Base of an indoor AC supply; 100 a year. It carries everything and is lifted by its ends during assembly. Datum: cage's front left corner on the shelf; x right, y back, z up, mm.

- Cover inside: x 0.8–469.2, y 0.8–179.2, z to 194; right side open below z 80; front window x 278–434, z 27–134, to be closed from behind by the breaker panel. M4 screws at z 9.5: front/back x 23/129/236/445, left y 24/119; front also x 270/445, z 131.
- Flat shelf: M6, x 20/420, y 20/160.
- Transformer, 17 kg: M6, x 60/196, y 22/122.
- Contactor: M4, x 276, y 94/162.
- Earths, M4: (402,162), (398,20), (242,42), (190,139), (372,120). Loom post, M4: (171,151).
- Tie mounts, 12.7x9.5: (208,151), (265,78), (376,78), (405,98), (411,120), (395,136), (375,148).
- Breakers behind front: x 300.3/326.5/352.7, z 73; joint boss 78.3x56.5, 2.5 proud, flush outside; M3 screws 69.85 apart vertically.
- Right end (y,z): outlet Ø30 (40,36), M3 at y±23; socket 23 square (94,36); M20 gland (142,35).

One folded sheet can hold floor, breaker panel and connector wall, so no joint interrupts the earth path. I use 5052-H32 aluminium, 2.5 mm thick, which brings the breakers' boss flush. It is laser-cut and bent four times at a 2.5 mm inside radius, with reliefs at the corners.

Lips 17.5 mm high stiffen the floor. They raise its second moment from about 230 to 6,500 mm⁴. Lifted by the ends, the transformer's 170 N gives about 12.6 N·m at its right-hand studs, or roughly 30 MPa.

The panel grows out of the front lip, from x 257 to 457, and reaches z 191 under the cover's top. The connector wall is 90 mm high and overlaps the cover's edge by 10 mm.

Studs, nuts and tie mounts clinch into plain holes, which leaves the underside flat. The ten nut holes in the lips lie only 1.8 mm from the bends, where about 5 mm, twice the sheet, is wanted: cut to size in the flat, they would be pulled oval and grip the nuts badly. So I have them laser-cut as 3 mm pilots, then drilled and reamed to 5.4 mm after bending; the 1.2 mm taken off all round removes whatever the bend has pulled out of shape. The program gives the finished holes; the flat pattern gets the pilots. The shelf holes are 7 mm for M6. The breaker screws are countersunk so that the cover slides past. The metal stays bare and brushed, for earthing.

CAD program (build123d, mm):

```python
"""Chassis."""

from build123d import *

LENGTH = 470
DEPTH = 180
COVER_T = 0.8  # sheet and inside bend radius
COVER_PLAY = 1
CHASSIS_T = 2.5  # sheet and inside bend radius
RELIEF = 2 * CHASSIS_T + 1.5
LEFT, RIGHT = COVER_T, LENGTH - COVER_T - COVER_PLAY
FRONT, BACK = COVER_T, DEPTH - COVER_T - COVER_PLAY
LIP_H, WALL_H = 17.5, 90
PANEL_X, PANEL_H = (257, 457), 191
CLEAR = {3: 3.4, 4: 4.5}
CLINCH_HOLE = {3: 4.2, 4: 5.4}
SINK_D = 6.72
SCREW_Z, PANEL_SCREW_Z = 9.5, 131
LIP_SCREWS = [(x, SCREW_Z) for x in (23, 129, 236, 445)]
PANEL_SCREWS = [(x, PANEL_SCREW_Z) for x in (270, 445)]
END_SCREWS = [(y, SCREW_Z) for y in (24, 119)]
MOUNT_X, MOUNT_PITCH, MOUNT_HOLE = 20, (400, 140), 7  # four M6 screws into the tool's shelf, fitted while the cover is off
MOUNTS = [(MOUNT_X + i * MOUNT_PITCH[0], (DEPTH + j * MOUNT_PITCH[1]) / 2) for i in (0, 1) for j in (-1, 1)]
POLE, POLE_SCREWS, BOSS_H = 26.2, 69.85, 56.5
POLE_X, POLE_Z = [326.5 + i * POLE for i in (-1, 0, 1)], 73
PANEL_BACK = FRONT + CHASSIS_T
BREAKER_SCREWS = [(x, POLE_Z + s * POLE_SCREWS / 2) for s in (1, -1) for x in POLE_X]
OUTLET = (40, 36)
OUTLET_D = 30
OUTLET_PITCH = 46
OUTLET_SCREWS = [(OUTLET[0] + s * OUTLET_PITCH / 2, OUTLET[1]) for s in (-1, 1)]
J3 = (94, 36)
J3_SIDE = 23
GLAND = (142, 35)
GLAND_D = 20
STACK = 66
CORE_X = 128
CORE_Y = 72
FOOT_HOLE_Y = 17
FOOT_PITCH = 136
K1_X = 276
K1_Y = 128
K1_PITCH = 68
K1_STUDS = [(K1_X, K1_Y + s * K1_PITCH / 2) for s in (-1, 1)]
FOOT_STUDS = [(CORE_X + i * FOOT_PITCH / 2, CORE_Y + j * (STACK / 2 + FOOT_HOLE_Y)) for j in (-1, 1) for i in (-1, 1)]
EARTHED = {"cord": (402, 162, 180), "outlet": (398, 20, 90), "return": (242, 42, 90), "core": (190, 139, 0), "cover": (372, 120, 0)}
EARTH_STUDS = [(x, y) for x, y, _ in EARTHED.values()]
SECONDARY_Y, DROP_Y = 78, 151  # the secondary loom behind the breakers, and where it comes down behind the coil
TIES = {"drop": (208, DROP_Y), "left": (265, SECONDARY_Y), "right": (376, SECONDARY_Y),
        "control": (405, 98), "cover": (411, EARTHED["cover"][1]), "mains": (395, 136), "cord": (375, 148)}  # mounts in the floor, all along x
TIE_MOUNT = (12.7, 9.5)
LOOM_POST = (171, DROP_Y)
UP = (Align.CENTER, Align.CENTER, Align.MIN)


def channel(low, high, low_h, high_h):
    t = CHASSIS_T
    with BuildSketch() as section:
        Polygon((low, low_h), (low, 0), (high, 0), (high, high_h), (high - t, high_h), (high - t, t), (low + t, t), (low + t, low_h), align=None)
        fillet(section.vertices().group_by(Axis.Y)[1], t)
        fillet(section.vertices().group_by(Axis.Y)[0], 2 * t)
    return section.sketch


t = CHASSIS_T
lengthwise, across = channel(LEFT, RIGHT, LIP_H, WALL_H), channel(FRONT, BACK, LIP_H, LIP_H)
with BuildPart() as chassis:
    # floor, left lip and connector wall
    with BuildSketch(Plane.XZ.offset(-BACK)):
        add(lengthwise)
    extrude(amount=BACK - FRONT)
    # front and back lips between corner reliefs
    with Locations([((LEFT + RIGHT) / 2, y) for y in (FRONT, BACK)]):
        Box(RIGHT - LEFT - 2 * RELIEF, 2 * RELIEF, t, align=UP, mode=Mode.SUBTRACT)
    with BuildSketch(Plane.YZ.offset(LEFT + RELIEF + t)):
        add(across)
    extrude(amount=RIGHT - LEFT - 2 * (RELIEF + t))
    # connector cut-outs
    with BuildSketch(Plane.YZ.offset(RIGHT - t)):
        for places, d in (([OUTLET], OUTLET_D + 1), (OUTLET_SCREWS, CLINCH_HOLE[3]), ([GLAND], GLAND_D + 0.5)):
            with Locations(places):
                Circle(d / 2)
        with Locations(J3):
            Rectangle(J3_SIDE + 0.3, J3_SIDE + 0.3)
    extrude(amount=t, mode=Mode.SUBTRACT)
    # breaker panel
    with BuildSketch(Plane.XZ.offset(-PANEL_BACK)) as panel:
        with Locations((PANEL_X[0], LIP_H)):
            Rectangle(PANEL_X[1] - PANEL_X[0], PANEL_H - LIP_H, align=Align.MIN)
        fillet(panel.vertices().group_by(Axis.Y)[-1], 2)
        with Locations((POLE_X[1], POLE_Z)):
            Rectangle(3 * POLE + 0.6, BOSS_H + 1, mode=Mode.SUBTRACT)
        with Locations(PANEL_SCREWS):
            Circle(CLINCH_HOLE[4] / 2, mode=Mode.SUBTRACT)
    extrude(amount=t)
    with Locations(Plane.XZ.offset(-FRONT)), Locations(BREAKER_SCREWS):
        CounterSinkHole(CLEAR[3] / 2, SINK_D / 2, t, 90)
    # seats of clinch nuts, studs and tie mounts, and mounting holes
    for plane, places in ((Plane.XZ.offset(-FRONT), LIP_SCREWS), (Plane.XZ.offset(-BACK), LIP_SCREWS), (Plane.YZ.offset(LEFT), END_SCREWS)):
        with Locations(plane), Locations(places):
            Hole(CLINCH_HOLE[4] / 2, t)  # finished size; 3 mm pilots in the flat, drilled and reamed after bending
    for places, d in ((FOOT_STUDS, 6), ([*K1_STUDS, *EARTH_STUDS, LOOM_POST], 4), (MOUNTS, MOUNT_HOLE)):
        with Locations(places):
            Hole(d / 2, t)
    with Locations(*TIES.values()):
        Box(*TIE_MOUNT, t, align=UP, mode=Mode.SUBTRACT)

result = chassis.part
```
